The rear end of each drive motor on our rover is open where its leads come out. Close it against dirt and splashes, and bring the two leads out neatly. Two a year, one shape for both motors.

Datum is the motor's end face, 76.2 mm across, and its axis. Two tapped M4 holes, 8 mm deep, lie 28 mm from the axis, opposite each other, on a line 120° from x. The 4 mm leads come straight out at (20, 0) and (17, -16). Sunk bolt heads reach 35 mm from the axis and should be covered.

An inclined frame plate passes behind the motor. It crosses the line of the axis 53 mm behind the face, at 47° to it. The motor gets hot in long climbs, and the rover stands in the sun.

It carries no load, so heat and sunlight choose the material: ASA, printed on its closed end.

The cap is a cup, 72 mm across with 2.4 mm walls, just wide enough to cover the bolt heads. It is 17 mm deep with a 1 mm chamfer round the closed end, which keeps it about 2 mm off the inclined plate. Inside, that leaves 14.6 mm for the leads.

Two 12 mm posts run down to the motor's face, so the screws clamp solid plastic and do not bow the lid. The screw heads sit 8 mm deep in the posts, out of the plate's way. That leaves 9 mm of post under the head, and an M4 x 16 screw then enters the motor by 7 of its 8 mm.

Each lead has its own 5.5 mm hole, in line with where it leaves the motor. Round a 4 mm lead that leaves a gap of 0.75 mm, which if left open would let splashes and fine dirt through to the motor's openings. So once the cap is screwed on, both gaps are filled with solvent-free MS polymer sealant, all the way round each lead. Don't use silicone: its vapour would reach the motor's carbon brushes and wear them out early. To take the cap off again, cut the sealant away from the leads first.

CAD program (build123d, mm):

```python
"""Motor cap."""

from build123d import *

UP = (Align.CENTER, Align.CENTER, Align.MIN)
CAP_D, CAP_L, CAP_WALL, CAP_EDGE = 72, 17, 2.4, 1
CAP_SCREW_R = 28
CAP_SCREW_TURN = 120
CAP_SEAT = 9
CAP_POST_D = 12
LEAD_HOLE = 5.5  # filled round each 4 mm lead with MS polymer sealant, once the cap is on
LEAD_HOLES = [(20, 0), (17, -16)]

with BuildPart() as cap:
    Cylinder(CAP_D / 2, CAP_L, align=UP)
    chamfer(cap.edges().sort_by(Axis.Z)[-1], CAP_EDGE)
    Cylinder(CAP_D / 2 - CAP_WALL, CAP_L - CAP_WALL, align=UP, mode=Mode.SUBTRACT)
    with PolarLocations(CAP_SCREW_R, 2, start_angle=CAP_SCREW_TURN):
        Cylinder(CAP_POST_D / 2, CAP_L - CAP_WALL, align=UP)
        with Locations((0, 0, CAP_L)):
            CounterBoreHole(2.3, 3.9, CAP_L - CAP_SEAT)
    with Locations(*LEAD_HOLES):
        Hole(LEAD_HOLE / 2)

result = cap.part
```
